- Closes the underside of a small chamber on the forearm frame of a child's hand prosthesis. Cords are wound up inside, and the child's lined forearm lies against the outside.
- Recess in the frame, which is printed nylon: 19.6 × 21.6 mm, corners of 1 mm radius, 1.5 mm deep.
- In its middle stands a boss 4.4 mm across, level with the recess's floor, with a 1.75 mm pilot hole for a 2.2 mm countersunk tapping screw whose head is 3.8 mm across.
- No load but the touch of the arm. Nothing may stand out or scratch.
- Comes off whenever a cord is replaced.
- Sweat and sand; 150 a year.

A flat lid that carries nothing needs no strength of its own, so it is sintered in PA12 like the frame and costs no separate set-up.

It is 1.5 mm thick, which fills the recess and lies flush toward the arm. The outline is 19.1 × 21.1 mm: 0.25 mm of play all round lets two printed pieces go together without filing, and lets the lid lift out easily. The corners repeat the recess's 1 mm radius.

One screw in the middle holds it. The hole is 2.4 mm, with a 90° countersink 4.4 mm across, so the 3.8 mm head lies flush with the surface. A 0.3 mm chamfer takes the sharp edge off the side toward the skin.

The model, in CadQuery:

```python
"""Tensioner cover, drawn upside down: the side toward the arm is on top, at z = 0."""

import cadquery as cq

CHAMBER_L = 19.6
COVER_W, COVER_T, COVER_PLAY = 21.6, 1.5, 0.25  # lid under the chamber
COVER_SCREW_HOLE, COVER_SCREW_SINK = 2.4, 4.4

# closes the winding chamber toward the forearm
cover = (
    cq.Workplane("XY")
    .rect(CHAMBER_L - 2 * COVER_PLAY, COVER_W - 2 * COVER_PLAY)
    .extrude(-COVER_T)
    .edges("|Z")
    .fillet(1)
    .faces(">Z")
    .edges()
    .chamfer(0.3)
    .faces(">Z")
    .workplane(origin=(0, 0, 0))
    .cskHole(COVER_SCREW_HOLE, COVER_SCREW_SINK, 90)
)

result = cover
```
